Two pumps, a flow meter and a level sensor, 0.9 kg in all, must hang from a drone's plastic tank and come off with it. Positions are from the sump's axis and the tank's flat bottom. The 64 mm threaded sump neck points down, and a 71 mm nut on it can clamp this piece. The bottom reaches 118 mm to each side, 94 mm forward and 49 mm back; its sides lean out by 16°. The pumps hang with upright outlets 39 mm to each side and 102 mm back, and M4 holes 109 mm out, 88 and 116 mm back. The meter stands above, on M4 holes 76 and 54 mm left, 109 and 101 mm back. The sensor looks up 80 mm to the right, its face 9 mm above its ears, with screws 21 mm fore and aft. Keep above the pumps' undersides, 92 mm down. Landings double the weight; chemicals drip. Build 2,000.

One moulding can hold all four units and needs only the sump's nut to fix it. Glass-filled nylon is stiff enough at 3 mm, and this many hole positions cost nothing extra in a mould.

Under the tank it is a tray, open below, whose 48 mm skirt stiffens the flat top. A shelf runs back from it to 126 mm behind the sump. The skirt is left out there, to make room for the pumps. Four ribs under the shelf, 10 mm deep, carry their weight forward to the clamp.

A single round nut would let the cradle turn. Two fences, 14 mm high, therefore stand on top beside the tank's leaning sides, with about 1 mm of play. The sump passes a 66 mm hole. The pumps' outlets end 15 mm below the shelf, and their 10 mm hoses rise through 14 mm holes. Two posts below hold the level sensor up against the tray. All walls have draft, up to 3°, for the mould.

The model, in CadQuery:

```python
"""Cradle. A tray, open below, that a nut on the sump clamps under the tank. Two fences keep it square.

The sump's axis stands at x = 0, y = 54, and the tank's flat bottom at z = 300; x points right, y forward and z up."""

import math
import cadquery as cq

DRAFT = 1
CLEAR = {3: 3.4, 4: 4.5, 5: 5.5}
TANK_Z = 300
NECK_Y = 54
SUMP_D = 64
CRADLE_X, CRADLE_Y, CRADLE_Z, CRADLE_T, SHELF = 150, (-14, 112), 252, 3, (118, -72)
PUMP_X = 22
PUMP_Y = -48
PUMP_OUT = 17
PUMP_FOOT = 87
RISER_WAY = 14
METER_AT = (-76, -55)
LEVEL_AT = (80, NECK_Y)


def box(x0, x1, y0, y1, start, end, draft=DRAFT, radius=0.0):
    """A block from start to end along z; it narrows by the draft as it goes, and the radius rounds its corners."""
    sketch = cq.Sketch().rect(x1 - x0, y1 - y0)
    if radius:
        sketch = sketch.vertices().fillet(radius).reset()
    plane = cq.Workplane("XY", origin=((x0 + x1) / 2, (y0 + y1) / 2, start))
    return plane.placeSketch(sketch).extrude(end - start, taper=draft)


def discs(points, d, start, end, draft=DRAFT):
    return cq.Workplane("XY", origin=(0, 0, start)).pushPoints(points).circle(d / 2).extrude(end - start, taper=draft)


def raised_rib(part, x0, x1, y0, y1, start, end, root):
    """It stands on a face of the part at start, with its root rounded."""
    around = cq.selectors.BoxSelector((x0 - 0.1, y0 - 0.1, start - 0.01), (x1 + 0.1, y1 + 0.1, start + 0.01))
    return part.union(box(x0, x1, y0, y1, start, end)).edges(around).fillet(root)


def lean(length, draft=DRAFT):
    return abs(length) * math.tan(math.radians(draft))


PUMP_TAPS, METER_TAPS, LEVEL_HOLES = [(PUMP_FOOT, y) for y in (-14, 14)], [(0, 0), (22, 8)], [(0, y) for y in (-21, 21)]
PUMP_HOLES = [(side * (PUMP_X + x), PUMP_Y + y) for side in (1, -1) for x, y in PUMP_TAPS]
METER_HOLES = [(METER_AT[0] + x, METER_AT[1] + y) for x, y in METER_TAPS]
LEVEL_BOSSES = [(LEVEL_AT[0] + x, LEVEL_AT[1] + y) for x, y in LEVEL_HOLES]
LEVEL_Z = TANK_Z - CRADLE_T - 9


def under_shelf():
    half = SHELF[0] + lean(TANK_Z - CRADLE_T - CRADLE_Z, 3)
    return box(-half, half, SHELF[1] - 8, CRADLE_Y[0] + 12, CRADLE_Z, TANK_Z - CRADLE_T, 3)


(back, front), (shelf, end), under = CRADLE_Y, SHELF, TANK_Z - CRADLE_T

cradle = box(-CRADLE_X, CRADLE_X, back, front, CRADLE_Z, TANK_Z, 3, 16).faces(">Z").edges().fillet(1.5 * CRADLE_T)
hollow = (
    box(CRADLE_T - CRADLE_X, CRADLE_X - CRADLE_T, back + CRADLE_T, front - CRADLE_T, CRADLE_Z, under, 3, 13)
    .faces(">Z")
    .edges()
    .fillet(CRADLE_T / 2)
)
cradle = cradle.cut(hollow).cut(under_shelf())
cradle = cradle.union(box(-shelf, shelf, end, back + 8, under, TANK_Z, 3, 6))

for side in (1, -1):
    cradle = raised_rib(cradle, side * 124.5 - 1.5, side * 124.5 + 1.5, NECK_Y - 25, NECK_Y + 35, TANK_Z, TANK_Z + 14, 1)
    for x in (62, 90):
        cradle = raised_rib(cradle, side * x - 1.3, side * x + 1.3, end + 2, NECK_Y - 30, under, under - 10, 1)

cradle = cradle.union(discs(LEVEL_BOSSES, 7.5, under, LEVEL_Z))
cradle = cradle.cut(discs(LEVEL_BOSSES, 2.9, LEVEL_Z, under + 1, 0.5))

for points, d in [
    ([(0, NECK_Y)], SUMP_D + 2),
    ([(side * (PUMP_X + PUMP_OUT), PUMP_Y) for side in (1, -1)], RISER_WAY),
    (PUMP_HOLES + METER_HOLES, CLEAR[4]),
]:
    cradle = cradle.cut(discs(points, d + 0.1, under, TANK_Z))

result = cradle
```
